The owner of a robotic mower reads its display through this clear pane, which closes an opening of 82 x 104 mm with 6 mm corners in a lid 3 mm thick. The lid may be rebated round the opening, and the pane must lie flush with its outer face, a sphere of 1,400 mm radius whose summit is 132 mm behind the pane's middle. It has to keep out rain, stay clear in the sun and bear a thumb's push of 50 N; the display's glass is about 11 mm below its middle.

A thumb's push and a dropped tool rule out brittle clear plastics, so the pane is polycarbonate, moulded in a polished two-plate mould. Plain polycarbonate yellows and hazes in the sun, so it must be a UV-stabilised grade, with a UV-absorbing hard coat on its outer face.

It measures 90 x 112 mm with 10 mm corners. That gives a 4 mm band all round the opening for the bond, which holds the pane and seals it, so there are no screw holes to crack or leak.

Both faces follow the lid's sphere, 1.7 mm apart. The even wall avoids sink marks and distortion of the picture, and it leaves more than 1 mm of the 3 mm lid under the bond. As a flat plate free to tilt at its edges, the pane would give under 5 mm at 50 N, so it stays off the display.

The edges lean by half a degree for release. The mould feeds the pane through a wide gate on its rear edge, away from the view.

The part in CadQuery (millimetres):

```python
"""Window. x points forward, y left and z up, from the ground under the middle of the mower's rear axle; the pane's middle is at x = 74."""

import cadquery as cq

LID_CROWN = (-58, 254.5, 1400)
WINDOW_X, WINDOW_L, WINDOW_W, WINDOW_R, WINDOW_T = 74, 90, 112, 10, 1.7


def crown(shape, sink=0.0):
    """All that lies under a spherical crown, lowered by sink."""
    x, z, radius = shape
    plane = cq.Plane(origin=(x, 0, z - radius), xDir=(0, 0, -1), normal=(0, 1, 0))
    return cq.Workplane(plane).sphere(radius - sink)


def window_outline(root=265, tip=235, draft=0.5):
    """A block with round corners that has the pane's sizes at its tip and is wider at its root."""
    return (
        cq.Workplane("XY", origin=(WINDOW_X, 0, tip))
        .sketch()
        .rect(WINDOW_L, WINDOW_W)
        .vertices()
        .fillet(WINDOW_R)
        .finalize()
        .extrude(root - tip, taper=-draft)
    )


window = window_outline().intersect(crown(LID_CROWN)).cut(crown(LID_CROWN, WINDOW_T))

result = window
```
